- Closes one end of a solenoid: it leads the flux from the core to two steel side plates and holds those plates apart. The same part must serve at both ends.
- Datum: the solenoid's axis. A non-magnetic guide tube, 64 mm outside, passes through; the steel core in it is 59.7 mm in diameter.
- The side plates' inner faces lie 77 mm to either side. Each is 8 mm thick and 150 mm wide, with 9 mm holes at ±50 mm across the axis, 8 mm beyond the coil's end.
- The coil is 146 mm across its end cheeks.
- At one end, four M6 rods on a 54 mm square pull outward with the return spring's force, up to 3.3 kN. The fixed core's flange presses inward there with about 4.6 kN. Both are estimates to be tested.
- The joints to the side plates must also conduct to earth.
- Indoors; 300 a year.

The yoke is part of the magnetic circuit, so it must be soft steel with enough section. S235 flat bar, 150 × 16 mm, does this cheaply and covers the 146 mm coil.

The thickness follows from the flux. Around the 64.1 mm bore the steel offers π × 64.1 × 16 = 3220 mm², more than the core's 2800 mm², so the yoke is no bottleneck. Strength is then ample: 4.6 kN in the middle of a 154 mm span gives 177 N·m, or 48 MPa across the bore.

Bar is sawn, then both ends and the bore are machined in one set-up, so the side plates sit square to the tube. The bore clears the tube by only 0.1 mm, to keep the magnetic gap small.

Each end has two M8 threads, 24 mm deep, at mid-thickness. Four M6 threads take the spring's rods. Both yokes have them, though only one uses them, so there is one part to make. The plate is powder coated but its ends stay bare, for flux and earth. The bore and the threads are masked too: even a thin coat, 0.06 mm a side, would take 0.12 mm off the bore, and the tube would no longer pass.

The part in OpenSCAD (millimetres):

```openscad
// Yoke plate.

$fn = 96;

PLATE_Z = 77;
YOKE_T = 16;
YOKE_W = 150;
YOKE_SCREW_T = [-50, 50];
YOKE_TAP = 24;
TUBE_D = 64;
TIE_BOLTS = [for (a = [-27, 27], b = [-27, 27]) [a, b]];
eps = 0.01;

module outline() {
    difference() {
        square([2 * PLATE_Z, YOKE_W], center = true);
        circle(d = TUBE_D + 0.1);
        for (p = TIE_BOLTS)
            translate(p) circle(d = 6);
    }
}

// Blind screw holes, drilled inwards from both ends of the plate.
module screw_holes() {
    for (side = [-1, 1], t = YOKE_SCREW_T)
        translate([side * (PLATE_Z - YOKE_TAP), t, YOKE_T / 2])
            rotate([0, side * 90, 0])
                cylinder(h = YOKE_TAP + eps, d = 8);
}

difference() {
    linear_extrude(height = YOKE_T) outline();
    screw_holes();
}
```
